We need the plate that joins a robot's axle beam to a steering housing, 80 a year. Datum: the beam's axis, x along travel, z up. The beam is an aluminium tube, 25 mm wide in x and 40 mm high, that ends square on the plate's inboard face.

On the outboard face sits the housing, flat and 74 mm wide. It has M8 threads at x ±27, z ±13, and two 6 mm dowels at x ±27, z 0, standing 7 mm proud. Above z = 25 its gear case juts inboard, over the plate.

The wheel stands 36 mm outboard of the joint. At the ground, 229 mm below the datum, it brings 340 N upward and 240 N sideways. Any housing must fit any axle. It works outdoors, in the wet.

The wheel's forces make 340 × 0.036 + 240 × 0.229 = 67 N·m at the joint. They add up like this when the ground pushes the wheel outward, which opens the joint at the bottom. Hinging on the plate's upper edge, 24 mm above the datum, adds 240 × 0.024 = 6 N·m, and each lower screw pulls about 905 N, 14.5 mm out from the beam's side. Half the plate's height, 24 × 8 mm, then bends to 51 MPa. At 5 mm it would see 131 MPa, too much for 5052 softened by welding, so I take 8 mm.

The outline is 74 × 48 mm. It passes 1 mm under the gear case and leaves 4 mm above and below the beam for a weld.

It is laser-cut from 5052, which welds well, and tumbled. Welding moves things, so the dowel holes come afterwards. One is reamed to 6 mm and locates the housing. The other is drilled to 6.3 mm and only clocks it, so small errors in dowel spacing don't matter. The screws have 9 mm holes.

CAD program (CadQuery, mm):

```python
"""Axle end plate, lying flat about the beam's axis: y is the brief's z, and z runs through the thickness."""

import cadquery as cq

SIDES = (-1, 1)  # toward -x, toward +x
SLAB = 8
CLEAR = {3: 3.4, 4: 4.5, 5: 5.5, 6: 6.6, 8: 9, 12: 13.5}
HOUSING_HALF = 37
MOUNT_SCREWS = [(s * 27, z) for s in SIDES for z in (-13, 13)]
MOUNT_DOWELS = [(s * 27, 0) for s in SIDES]
CLOCKING_HOLE = 6.3  # one dowel locates the housing on its end plate; the other only clocks it, in this wider hole


def holes(points, d):
    """Round cutters through the slab's thickness."""
    return cq.Workplane("XY").pushPoints(points).circle(d / 2).extrude(SLAB)


plate = (
    cq.Workplane("XY")
    .rect(2 * HOUSING_HALF, 2 * 24)
    .extrude(SLAB)
    .edges("|Z")
    .fillet(4)
    .cut(holes(MOUNT_SCREWS, CLEAR[8]))
    .cut(holes(MOUNT_DOWELS[:1], 6))
    .cut(holes(MOUNT_DOWELS[1:], CLOCKING_HOLE))
)

result = plate
```
